Please design a float for the tapering stern of an underwater robot. Two identical ones go in, one above the mid-plane and one below, face to face; that makes 80 a year.

Take the centre of the tail thruster as datum. The thruster lies flat on the mid-plane, 70 mm across and 12.4 thick. Its cable outlet, 8 wide and 7 high, points forward and reaches 41 mm from the centre. A 3 mm lead runs on forward from it along the centreline.

Plugs and their leads need everything beyond 74 mm ahead of the centre. The skin can give each float a room 82 mm wide at that end, widening to 104 at 28 mm from the centre. Its height from the mid-plane is 35 mm over the front half, falling to 26 at the rear.

It should lift as much as it can at 300 m in sea water.

Flat faces fill this room well enough, so the float can be sawn from a strip of rigid PVC foam, with no shaped tooling. At 300 kg/m³ the foam stands 450 m, and epoxy paint seals it.

The strip is 43.5 mm long fore and aft and 33.5 high. Its ends are mitred at 14°, so it widens from 79 mm in front to about 101 at the rear. The rear part of the outer face is bevelled down to 25 mm, where the hull gets shallower. That gives about 0.12 litre, or 0.12 x 0.725 = 87 g of lift at sea.

Two cuts go into the mid-plane face. A groove 12 mm wide and 4 deep takes half of the cable outlet and the lead. An arc of 36 mm radius, 7 deep, clears the thruster by 1 mm round its edge and 0.8 mm over its face. Both cuts are symmetrical, so one piece serves above and below.

CAD program (build123d, mm):

```python
"""Tail foam.

The origin is the middle of the front end, on the mid-plane, 72.5 mm ahead of the tail thruster's centre. y points aft, z away from the mid-plane.
"""

import math
from build123d import *

HULL_R = 60
TAIL_FOAM_X, TAIL_FOAM = -287.5, [(0, 0), (43.5, 0), (43.5, 25), (22.5, 33.5), (0, 33.5)]  # aft, up; two halves, with the tail's lead between them
TAIL_FOAM_W, TAIL_FOAM_MITRE, TAIL_GROOVE = 79, 14, (12, 4)
TAIL_X = -360
STATOR_R = 35
STATOR_H = 7
SHIELD_T = 2.7
THRUSTER_H = STATOR_H + 2 * SHIELD_T
TAIL_NOTCH_Y, TAIL_NOTCH_R, TAIL_NOTCH_DEPTH = TAIL_FOAM_X - TAIL_X, STATOR_R + 1, THRUSTER_H / 2 + 0.8  # the tail's float makes room for its thruster
UP = (Align.CENTER, Align.CENTER, Align.MIN)


def tail_wedge(play=0):
    """A bevelled strip with mitred ends: half of the tail's float, or with play its room."""
    length, spread = TAIL_FOAM[1][0], math.tan(math.radians(TAIL_FOAM_MITRE))
    with BuildPart() as wedge:
        with BuildSketch(Plane.YZ):
            Polygon(*TAIL_FOAM, align=None)
            if play:
                offset(amount=play, kind=Kind.INTERSECTION)
        extrude(amount=TAIL_FOAM_W, both=True)
        with BuildSketch():
            side = [(TAIL_FOAM_W / 2 + play + y * spread, y) for y in (-1, length + 1)]
            Polygon(*side, *[(-x, y) for x, y in side[::-1]], align=None)
        extrude(amount=HULL_R, both=True, mode=Mode.INTERSECT)
    return wedge.part


with BuildPart() as foam:
    add(tail_wedge())
    Box(TAIL_GROOVE[0], 2 * TAIL_NOTCH_Y, TAIL_GROOVE[1], align=UP, mode=Mode.SUBTRACT)
    with Locations((0, TAIL_NOTCH_Y)):
        Cylinder(TAIL_NOTCH_R, TAIL_NOTCH_DEPTH, align=UP, mode=Mode.SUBTRACT)

result = foam.part
```
